This piece joins a drone's motor unit to the end of its arm, a 30 mm carbon-fibre tube with a 2 mm wall. 1,800 a year.

Datum: x outward from the motor's axis, z up from the tube's. The motor lifts with 147 N and twists with 6 N m about its own axis.

- Above, a case of 101 × 46 mm (x from -60 to 41) stands at z = 18 on four feet with M3 threads, at x = -55 and 36, y = ±18. The motor's controller, 56 × 36 mm, is glued beneath it, centred at x = -18, and must lose its heat here.
- Leads rise from a 19 mm hole in the tube's top at x = 20.
- The tube has a 3.3 mm hole in its +y side at x = -9, to stop rotation.
- Below, a spray rod's fork, 12.1 mm wide, is held by an M4 cross screw at x = 0, z = -29. Its floor lies at z = -34.
- A hose with an 11 mm coupling leaves the tube's underside at x = -61 and slopes down at 45 degrees through (-33, -42).

Wet with chemicals.

Platform, ring and ears all have the same section along the arm, so I extrude it in 6061-T6, saw it to length and mill the rest. Aluminium also spreads the controller's heat. It is anodised after milling, because bare aluminium would corrode against the wet carbon tube and under the chemicals.

The platform is 46 mm wide, 5 thick and 101 long, to match the case. The ring below it has a wall of 2.9 mm, or 1.5 at the four scallops in its sides, and is cut back to 64 mm, from x = -38 to 26, which frees the hose's exit. Over that length the motor's 6 N m becomes about 94 N at each end.

A 2 mm slit divides the ears, and two M4 screws, threaded in the far ear, close the ring on the tube. An M3 screw through the ring enters the tube's side hole, so that rotation doesn't depend on friction alone.

The ears are 12 mm wide and end at z = -34, so the rod's fork fits over them and seats against their underside. Their inner corner is cut off at 45 degrees, parallel to the hose, and clears the coupling by about 7 mm. The 19 mm lead hole is chamfered by 1 mm to spare the insulation.

The part in FreeCAD (millimetres):

```python
"""Motor mount."""

import FreeCAD as App
import Part
from FreeCAD import Vector

CLEAR = {3: 3.4, 4: 4.5, 5: 5.5, 6: 6.6}  # clearance holes, ISO 273 medium
CABLE_WAY = 19
TUBE_D = 30
POD_OUTER = 41
POD_INNER = -60
WIRE_HOLE_X = 20
WIRE_HOLE_D = CABLE_WAY
WIRE_HOLE_EDGE = 1
POD_W, POD_CORNER = 46, 4
PLATFORM_FROM, PLATFORM_TO = 13, 18
CLAMP_D, CLAMP_FROM, CLAMP_TO, SLIT = 36, -38, 26, 2
EARS_W, EARS_Z, EARS_SLOPE = 12, -34, 15
CLAMP_SCREWS, CLAMP_SCREW_Z, TWIST_SCREW_X, SPARE_HOLE_X, SPARE_HOLE_D = (-18, 19), -24.5, -9, 6, 2.5
SCALLOP_X, SCALLOP_D, SCALLOP_DEPTH = 20, 6.35, 1.5  # two in each side of the clamp
CASE_SCREWS = [(x, y) for x in (POD_INNER + 5, POD_OUTER - 5) for y in (-18, 18)]
HOLDER_SCREW_Z = -29
TO_X = Vector(1, 0, 0)
TO_Y = Vector(0, 1, 0)
TO_MINUS_Y = Vector(0, -1, 0)

POD_L = POD_OUTER - POD_INNER
SCALLOPS = [(u * SCALLOP_X, v * ((CLAMP_D + SCALLOP_D) / 2 - SCALLOP_DEPTH)) for u in (-1, 1) for v in (-1, 1)]
SPARE_HOLES = [(SPARE_HOLE_X, TO_Y), (SPARE_HOLE_X, TO_MINUS_Y), (TWIST_SCREW_X, TO_MINUS_Y)]  # for further pins

platform = Part.makeBox(POD_L, POD_W, PLATFORM_TO - PLATFORM_FROM, Vector(POD_INNER, -POD_W / 2, PLATFORM_FROM))
corners = [e for e in platform.Edges if abs(e.Vertexes[0].Z - e.Vertexes[-1].Z) > 1]
platform = platform.makeFillet(POD_CORNER, corners)

# the ring is shorter than the platform at both ends, and the ears slope at the inner one
ring = Part.makeCylinder(CLAMP_D / 2 - 0.1, CLAMP_TO - CLAMP_FROM, Vector(CLAMP_FROM, 0, 0), TO_X)
ears_profile = Part.makePolygon([
    Vector(CLAMP_FROM, -EARS_W / 2, 0),
    Vector(CLAMP_TO, -EARS_W / 2, 0),
    Vector(CLAMP_TO, -EARS_W / 2, EARS_Z),
    Vector(CLAMP_FROM + EARS_SLOPE, -EARS_W / 2, EARS_Z),
    Vector(CLAMP_FROM, -EARS_W / 2, EARS_Z + EARS_SLOPE),
    Vector(CLAMP_FROM, -EARS_W / 2, 0),
])
ears = Part.Face(ears_profile).extrude(Vector(0, EARS_W, 0))

mount = platform.multiFuse([ring, ears]).removeSplitter()
mount = mount.cut(Part.makeCylinder(TUBE_D / 2, POD_L, Vector(POD_INNER, 0, 0), TO_X))
mount = mount.cut(Part.makeBox(POD_L, SLIT, -EARS_Z, Vector(POD_INNER, -SLIT / 2, EARS_Z)))

holes = [Part.makeCylinder(CLEAR[3] / 2, PLATFORM_TO, Vector(x, y, PLATFORM_FROM)) for x, y in CASE_SCREWS]

# wire hole, with a chamfered upper edge
edge_z = PLATFORM_TO - WIRE_HOLE_EDGE
holes.append(Part.makeCylinder(WIRE_HOLE_D / 2, edge_z, Vector(WIRE_HOLE_X, 0, 0)))
holes.append(Part.makeCone(WIRE_HOLE_D / 2, WIRE_HOLE_D / 2 + WIRE_HOLE_EDGE, WIRE_HOLE_EDGE,
                           Vector(WIRE_HOLE_X, 0, edge_z)))

for x, y in SCALLOPS:
    holes.append(Part.makeCylinder(SCALLOP_D / 2, CLAMP_D / 2, Vector(x, y, -CLAMP_D / 4)))
for x, direction in SPARE_HOLES:
    holes.append(Part.makeCylinder(SPARE_HOLE_D / 2, CLAMP_D, Vector(x, 0, 0), direction))
for x in CLAMP_SCREWS:
    holes.append(Part.makeCylinder(CLEAR[4] / 2, EARS_W, Vector(x, 0, CLAMP_SCREW_Z), TO_Y))
    holes.append(Part.makeCylinder(2, EARS_W, Vector(x, 0, CLAMP_SCREW_Z), TO_MINUS_Y))  # M4 in the far ear
holes.append(Part.makeCylinder(CLEAR[4] / 2, POD_W, Vector(0, -POD_W / 2, HOLDER_SCREW_Z), TO_Y))
holes.append(Part.makeCylinder(1.5, CLAMP_D, Vector(TWIST_SCREW_X, 0, 0), TO_Y))  # M3, pins the tube against twisting

for hole in holes:
    mount = mount.cut(hole)

result = mount.removeSplitter()
Part.show(result)
```
